A winch's line turns over a sheave, and this rocking arm carries that sheave and must press a switch when the pull falls below about 0.4 N. From its 3 mm pivot pin, the sheave (13 mm across, 4 wide, on a 3 mm pin 10 long) sits 20.85 mm forward at the same height in the line's plane; walls stand 5 mm to one side of that plane and 11 to the other; ledges 4.5 mm below the pivot, 11.5 to 26 forward, hold the arm when the line is taut; a spring, 4 mm across and 10 long when fitted, pushes up with 1.1 N at 15 forward and 7 sideways, from a seat 1 mm below the ledges; and the switch's roller, which takes 0.5 N, is 16 aft, with its top 3 below the pivot. A screw head stands 1.8 mm out of the nearer wall, 5 forward of the pivot and 0.5 above it, and a stop on the farther wall, 13 to 17 aft, ends the tail's swing at 8.5 degrees. The line is 0.6 mm thick and pulls up to 89 N, so the sheave sees 178 N, in spray, and one arm is made a year.

The levers settle the function. The brief's spring, of 0.3 mm wire, balances a pull of 1.1 × 15 / (2 × 20.85) = 0.4 N, since the line pulls on the sheave twice. Below that the front rises and the tail goes down on the switch. But the switch takes 0.5 N, and that spring gives only 0.85 when lifted, so the switch would trip at (0.85 × 15 − 0.5 × 16) / (2 × 20.85) = 0.11 N and miss the 0.4 N by 0.29. The spring's designer is therefore asked to wind it from 0.35 mm wire, with the same outside, coils and lengths, so that it fits the arm's pocket as it is. That gives 2.14 N fitted and 1.64 lifted, and the switch trips at (1.64 × 15 − 0.5 × 16) / (2 × 20.85) = 0.4 N. The arm then starts to rise at 0.8 N, still below the 2.2 N that the winch's load keeps on the line.

The arm is printed in PA12, because it needs a pocket, a fork and blind holes in one small body. The fork is 13 mm high and rests directly on the ledges, so the heavy load never reaches the pivot. Its thinner cheek is 2.45 mm: half the load on the pin gives 89 / (2.45 × 3) = 12 MPa, which nylon takes.

The sheave has 0.25 mm of play on each side, so against one cheek it leaves 0.5 at the other. That is 0.1 less than the line's thickness, so as drawn the line can't slip down beside it. A print can stray by more than that: measure the pocket, and use no arm in which it is 4.6 mm wide or more. The sheave's pin sits in a blind hole of 2.9 mm, and the spring in a pocket 9 mm deep. The tail is 6 mm thick, and the pivot's hole is drilled to 3.2 mm so that the arm swings freely.

The part in CadQuery (millimetres):

```python
"""Slack arm. The origin is on the axis of the winch's spool, in the line's plane; the pivot lies at y = 33, z = 19.5. x runs toward the farther wall, y aft and z up."""

import cadquery as cq

SPOOL_D = 14
LINE_D = 0.6
LINE_R = (SPOOL_D + LINE_D) / 2
GUIDE_Y = 17  # from the spool's axis to where the line hangs
WINCH_X = -9
REEL_T = 4
REEL_H = 30
CHEEK_X = 11
SHEAVE_R = (GUIDE_Y - LINE_R) / 2
SHEAVE_D = 13
SHEAVE_W = 4
SHEAVE_AT, PIVOT_AT, SHEAVE_GAP = (LINE_R + SHEAVE_R, 19.5), (33, 19.5), 0.25  # the fork shuts the groove closer than the line is thick
ARM_PIN_D = 3
ARM_PIN_GRIP = 0.1
SHEAVE_PIN_L = 10
PIVOT_HOLE = 3.2
ARM_PLAY = 0.3
ARM_FORK = (3.5, 22, 13)
ARM_TAIL_X = -2.6
ARM_T = 6
ARM_HUB = 7.6
ARM_TAIL = 16
ARM_SPRING, ARM_SPRING_AT, ARM_SPRING_SEAT, ARM_SPRING_ROOM = (0.35, 4, 12, 19.5, 10), (7, 18), 1, 4.6  # wire, outside, coils, free and fitted length: 2.14 N, 1.64 lifted; x and y

LEDGE_Z, ARM_X = REEL_H / 2, (WINCH_X + REEL_T + ARM_PLAY, CHEEK_X - ARM_PLAY)
TAIL_W = ARM_X[1] - ARM_TAIL_X

fore, aft, high = ARM_FORK
fork = (
    cq.Workplane("YZ", origin=(ARM_X[0], fore, LEDGE_Z))
    .rect(aft - fore, high, centered=False)
    .extrude(ARM_X[1] - ARM_X[0])
    .edges("|X and >Z")
    .fillet(3)
)
tail = (
    cq.Workplane("YZ", origin=(ARM_TAIL_X, aft, PIVOT_AT[1] - ARM_T / 2))
    .rect(PIVOT_AT[0] + ARM_TAIL + 3 - aft, ARM_T, centered=False)
    .extrude(TAIL_W)
)
hub = cq.Workplane("YZ", origin=(ARM_TAIL_X, *PIVOT_AT)).circle(ARM_HUB / 2).extrude(TAIL_W)

# the sheave's pocket, open below
pocket_d = SHEAVE_D + 2 * SHEAVE_GAP
pocket = (
    cq.Workplane("YZ")
    .center(SHEAVE_AT[0], SHEAVE_AT[1] - high / 2)
    .slot2D(high + pocket_d, pocket_d, 90)
    .extrude(SHEAVE_W / 2 + SHEAVE_GAP, both=True)
)

spring_hole = (
    cq.Workplane("XY", origin=(*ARM_SPRING_AT, LEDGE_Z))
    .circle(ARM_SPRING_ROOM / 2)
    .extrude(ARM_SPRING[4] - ARM_SPRING_SEAT)
)
pin_hole = (
    cq.Workplane("YZ", origin=(ARM_X[0], *SHEAVE_AT))
    .circle((ARM_PIN_D - ARM_PIN_GRIP) / 2)
    .extrude(SHEAVE_PIN_L)
)
pivot_hole = cq.Workplane("YZ", origin=(ARM_TAIL_X, *PIVOT_AT)).circle(PIVOT_HOLE / 2).extrude(TAIL_W)

result = (
    fork.union(tail)
    .union(hub)
    .cut(pocket)
    .cut(spring_hole)
    .cut(pin_hole)
    .cut(pivot_hole)
)
```
